This plate closes the front of a screw drive's gearbox, bolts it to a bracket and holds the screw's bearing. Datum: pilot centre in the mounting face, z into the gearbox, mm.

- Bracket: 2 thick, 28.6 pilot hole, 10-32 screws at (0, ±19.05), up to 7 deep.
- Bearing: 22 x 11 (+0/-0.12), axis (-7.5, 0), z 2 to 13. Touch it only outside 18 diameter. A 9.8 ring turns in front of it.
- Bearing's retainer: M3 screws 14 from that axis, at 0, 132 and 228 degrees.
- Gear pin: 3 diameter at (4.25, 11.22), starting at z 12.5; its washer bears at z 16.95.
- Rear plate: three posts tapped 6-32 on a 38.1 circle at 0, 120 and 240 degrees, ending at z 19.
- Sleeve: 50.8 outside, 49.2 inside, from z 2.45.

A stall puts 1,400 N on the bearing, either way. We need 10,000 a year.

Hub, posts and inner bosses rise from one side, so at 10,000 a year this is a zinc die casting with 1.5 degrees of draft on them. Only the working seats and holes are machined.

The bearing reaches 18.5 mm from the centre, beyond the 14.25 mm pilot boss, so there its lip is just the 2 mm floor. Where the groove round the boss passes under the lip's 0.3 mm relief, that leaves 2 - 0.3 - 0.4 = 1.3 mm; even if the whole lip were that thin, a stall would shear it at 1400 / (π × 22 × 1.3) = 16 MPa. The lip is relieved inside 18.6 mm to touch the outer ring only, and its 10.2 mm hole leaves 0.2 mm round the turning ring.

The retainer's bosses stop at 12.85 mm. The bearing stands 0.15 proud, so even the narrowest one is clamped.

The posts run to z 19 and take countersunk screws, whose heads sink below the face. The sleeve's spigot is 49.1 mm, a slip fit, so that the posts alone set the gearbox's length. Webs tie hub, posts and bosses together.

The pilot boss is 28.5 mm at the face, which leaves 0.1 mm of play in the bracket's hole. A groove round its root, 0.6 mm wide and 0.4 mm deep in the face, has the 0.25 mm fillets at its bottom, so the bracket seats. A 28.6 mm boss with a plain 0.3 mm fillet would have no play, and would hold a sharp-edged bracket about 0.2 mm off the face.

The part in CadQuery (millimetres):

```python
"""Front plate."""

from math import acos, atan2, cos, degrees, hypot, radians, sin, tan
import cadquery as cq

GEARHEAD_D = 50.8
UNF_10_32 = (4.826, 0.794, 4.0)
M3 = (3, 0.5, 2.5)
SINK_ANGLE, DRILL_POINT = 82, 140
MODULE = 0.5
PINION_TEETH = 14
WHEEL_TEETH = 34
CLUSTER_TEETH, OUTPUT_TEETH = 19, 46  # second stage
OFFSET = 7.5  # the screw's axis stands this far from the pilot's centre, toward -x
FIRST_CENTRES = MODULE * (PINION_TEETH + WHEEL_TEETH) / 2
SECOND_CENTRES = MODULE * (CLUSTER_TEETH + OUTPUT_TEETH) / 2
PIN_ANGLE = degrees(acos((SECOND_CENTRES**2 - FIRST_CENTRES**2 - OFFSET**2) / (2 * FIRST_CENTRES * OFFSET)))
PIN_XY = (FIRST_CENTRES * cos(radians(PIN_ANGLE)), FIRST_CENTRES * sin(radians(PIN_ANGLE)))
SCREW_XY = (-OFFSET, 0)
CLUSTER_AT = 17.7
PIN_D = 3
PIN_AT = 12.5
PIN_PLAY = 0.03
WASHER_T = 0.5
END_PLAY = 0.25
PLATE_T = 2.3
PLATE_EDGE = 0.6
BOSS_D, BOSS_H, BOSS_EDGE, LIP_HOLE_D = 28.5, 1.6, 0.4, 10.2
BOSS_GROOVE_W, BOSS_GROOVE_DEPTH, BOSS_GROOVE_R = 0.6, 0.4, 0.25  # keeps the fillet at the boss's root below the face, so that the bracket seats
BOLT_CIRCLE = 38.1  # two 10-32 UNF mounting holes and three face screws
MOUNT_DEPTH, MOUNT_DRILL_DEPTH, MOUNT_BOSS_D, MOUNT_BOSS_TOP = 8, 9.6, 9.2, 12.5
SLEEVE_SPIGOT_H = 3
RIM_T = 1.2
SLEEVE_SEAT_D = 49.2
SLEEVE_PLAY = 0.1
POST_D = 7.8
POSTS_MEET_AT = 19
HUB_D, HUB_TOP, WEB_T, HUB_WEB_T, WEB_TOP = 26.8, 12.5, 2.7, 5.2, 11.5
PIN_BOSS_D = 6.4
PIN_DRILL = 2.8
REAMER_ROOM = 0.6
FACE_RECESS_D = 7.2
FACE_RECESS_DEPTH = 0.5
FACE_SINK_D = 6.6
FACE_HOLE_D = 3.8
DRAFT, SHORT_DRAFT, CORE_DRAFT, ROOT_R, LEAD_IN = 1.5, 4, 2.5, 0.5, 0.3
BEARING_D = 22
BEARING_W = 11
BEARING_AT = 2
RELIEF_D, RELIEF_DEPTH = 18.6, 0.3  # lip and retainer touch the outer ring only
BEARING_END_AT = BEARING_AT + BEARING_W
EAR_CIRCLE = 28
EAR_ANGLES = (0, 132, 228)
RETAINER_NIP = 0.15  # the outer ring stands this proud of the bosses, so that the narrowest bearing is clamped too
EAR_BOSS_D, EAR_BOSS_TOP, EAR_THREAD, EAR_DRILL_DEPTH = 6.6, BEARING_END_AT - RETAINER_NIP, 6.5, 7.5
POST_XY = [(BOLT_CIRCLE / 2 * cos(radians(angle)), BOLT_CIRCLE / 2 * sin(radians(angle))) for angle in (0, 120, 240)]
MOUNT_XY = [(0, BOLT_CIRCLE / 2), (0, -BOLT_CIRCLE / 2)]


def slope(height, angle):
    return height * tan(radians(angle))


def round_piece(points, rounds=None):
    """A round piece from the (radius, z) corners of half its section; rounds gives a radius for a corner's number."""
    half = cq.Sketch().polygon([*points, points[0]])
    for corner, radius in (rounds or {}).items():
        half = half.reset().vertices(cq.NearestToPointSelector((*points[corner], 0))).fillet(radius)
    return cq.Workplane("XZ").placeSketch(half.reset()).revolve(360, (0, 0, 0), (0, 1, 0))


def boss(d, root, tip):
    """A cast boss, with a fillet where it leaves the wall."""
    r, foot = d / 2, d / 2 + ROOT_R + 0.1
    toe, sunk = root - 0.05, root - 0.2
    return round_piece([(0, sunk), (foot, sunk), (foot, toe), (r, toe), (r - slope(tip - root, DRAFT), tip), (0, tip)], {3: ROOT_R})


def blind_hole(mouth, way, d, depth, drill, drill_depth):
    """A tapped or reamed hole with a chamfered mouth and the drill's point; way is +1 or -1 along z."""
    point = slope(drill / 2, 90 - DRILL_POINT / 2)
    steps = [(0, 0), (d / 2 + LEAD_IN, 0), (d / 2, LEAD_IN), (d / 2, depth), (drill / 2, depth), (drill / 2, drill_depth), (0, drill_depth + point)]
    return round_piece([(r, mouth + way * z) for r, z in steps])


def through_hole(d, start, end, sink_d):
    """A hole that is countersunk at its start."""
    return round_piece([(0, start), (sink_d / 2, start), (d / 2, start + sink_depth(sink_d, d)), (d / 2, end), (0, end)])


def sink_depth(mouth_d, d, angle=SINK_ANGLE):
    return (mouth_d - d) / 2 / tan(radians(angle / 2))


def polar(r, angle):
    return (r * cos(radians(angle)), r * sin(radians(angle)))


FRONT_SPIGOT_D = SLEEVE_SEAT_D - SLEEVE_PLAY
EAR_XY = [polar(EAR_CIRCLE / 2, angle) for angle in EAR_ANGLES]
EAR_BOSS_XY = [(SCREW_XY[0] + x, SCREW_XY[1] + y) for x, y in EAR_XY]
FRONT_PIN_BOSS_AT = CLUSTER_AT - END_PLAY - WASHER_T
FRONT_PIN_DEPTH = FRONT_PIN_BOSS_AT - PIN_AT + 0.5


def sleeve_spigot(d, seat):
    """Corners of the rim that centres the sleeve, from its outer root to its inner root."""
    r, top = d / 2, seat + SLEEVE_SPIGOT_H
    return [(r, seat), (r, top - LEAD_IN), (r - LEAD_IN, top), (r - RIM_T, top), (r - RIM_T - slope(SLEEVE_SPIGOT_H, SHORT_DRAFT), seat)]


def post_webs(seat):
    """Short webs that fill the wedge between each post and the sleeve's rim"""
    rim = FRONT_SPIGOT_D / 2 - RIM_T / 2
    return (
        cq.Workplane("XY", origin=(0, 0, seat))
        .polarArray((BOLT_CIRCLE / 2 + rim) / 2, 0, 360, len(POST_XY))
        .rect(rim - BOLT_CIRCLE / 2, HUB_WEB_T)
        .extrude(SLEEVE_SPIGOT_H - ROOT_R, taper=DRAFT)
    )


def front_plate_blank():
    """Face, pilot boss, bearing hub, posts and bosses, without holes. z = 0 is the mounting face."""
    r, boss_r = GEARHEAD_D / 2, BOSS_D / 2
    groove_r, lean = boss_r + BOSS_GROOVE_W, slope(BOSS_GROOVE_DEPTH, SHORT_DRAFT)
    plate = round_piece(
        [(0, -BOSS_H), (boss_r - slope(BOSS_H, SHORT_DRAFT), -BOSS_H), (boss_r + lean, BOSS_GROOVE_DEPTH),
         (groove_r - lean, BOSS_GROOVE_DEPTH), (groove_r, 0), (r - slope(PLATE_T, CORE_DRAFT), 0), (r, PLATE_T),
         *sleeve_spigot(FRONT_SPIGOT_D, PLATE_T), (0, PLATE_T)],
        {1: BOSS_EDGE, 2: BOSS_GROOVE_R, 3: BOSS_GROOVE_R, 5: PLATE_EDGE, -2: ROOT_R},
    )
    for places, d, top in (
        ([SCREW_XY], HUB_D, HUB_TOP),
        (EAR_BOSS_XY, EAR_BOSS_D, EAR_BOSS_TOP),
        ([PIN_XY], PIN_BOSS_D, FRONT_PIN_BOSS_AT),
        (POST_XY, POST_D, POSTS_MEET_AT),
        (MOUNT_XY, MOUNT_BOSS_D, MOUNT_BOSS_TOP),
    ):
        for x, y in places:
            plate = plate.union(boss(d, PLATE_T, top).translate((x, y, 0)))
    plate = plate.union(post_webs(PLATE_T))
    # Webs tie the bosses to each other; the hub's are wide enough to fill the wedges beside it
    hub_webs = [(SCREW_XY, xy, HUB_WEB_T) for xy in (PIN_XY, *POST_XY[1:])]
    for a, b, t in (*hub_webs, (PIN_XY, MOUNT_XY[0], WEB_T), (MOUNT_XY[0], POST_XY[1], WEB_T), (MOUNT_XY[1], POST_XY[2], WEB_T)):
        web = (
            cq.Workplane("XY", origin=((a[0] + b[0]) / 2, (a[1] + b[1]) / 2, PLATE_T))
            .transformed(rotate=(0, 0, degrees(atan2(b[1] - a[1], b[0] - a[0]))))
            .rect(hypot(b[0] - a[0], b[1] - a[1]), t)
            .extrude(WEB_TOP - PLATE_T, taper=DRAFT)
        )
        plate = plate.union(web)
    return plate


def make_front_plate():
    plate = front_plate_blank()
    # H7 seat for the bearing, between a lip and the retainer
    seat, lip, relief, mouth = BEARING_D / 2, LIP_HOLE_D / 2, RELIEF_D / 2, HUB_TOP - LEAD_IN
    bore = round_piece([(0, -BOSS_H), (lip + LEAD_IN, -BOSS_H), (lip, LEAD_IN - BOSS_H), (lip, BEARING_AT - RELIEF_DEPTH), (relief, BEARING_AT - RELIEF_DEPTH),
                        (relief, BEARING_AT), (seat, BEARING_AT), (seat, mouth), (seat + EAR_BOSS_TOP - mouth, EAR_BOSS_TOP), (0, EAR_BOSS_TOP)])
    plate = plate.cut(bore.translate((*SCREW_XY, 0)))
    for x, y in EAR_BOSS_XY:  # M3
        plate = plate.cut(blind_hole(EAR_BOSS_TOP, -1, M3[0], EAR_THREAD, M3[2], EAR_DRILL_DEPTH).translate((x, y, 0)))
    # the cluster pin slips in here, and clocks the two plates
    pin_hole = blind_hole(FRONT_PIN_BOSS_AT, -1, PIN_D + PIN_PLAY, FRONT_PIN_DEPTH, PIN_DRILL, FRONT_PIN_DEPTH + REAMER_ROOM)
    plate = plate.cut(pin_hole.translate((*PIN_XY, 0)))
    for x, y in MOUNT_XY:  # 10-32 UNF
        plate = plate.cut(blind_hole(0, 1, UNF_10_32[0], MOUNT_DEPTH, UNF_10_32[2], MOUNT_DRILL_DEPTH).translate((x, y, 0)))
    plate = plate.cut(cq.Workplane("XY").pushPoints(POST_XY).circle(FACE_RECESS_D / 2).extrude(FACE_RECESS_DEPTH))
    for x, y in POST_XY:
        plate = plate.cut(through_hole(FACE_HOLE_D, FACE_RECESS_DEPTH, POSTS_MEET_AT, FACE_SINK_D).translate((x, y, 0)))
    return plate


result = make_front_plate()
```
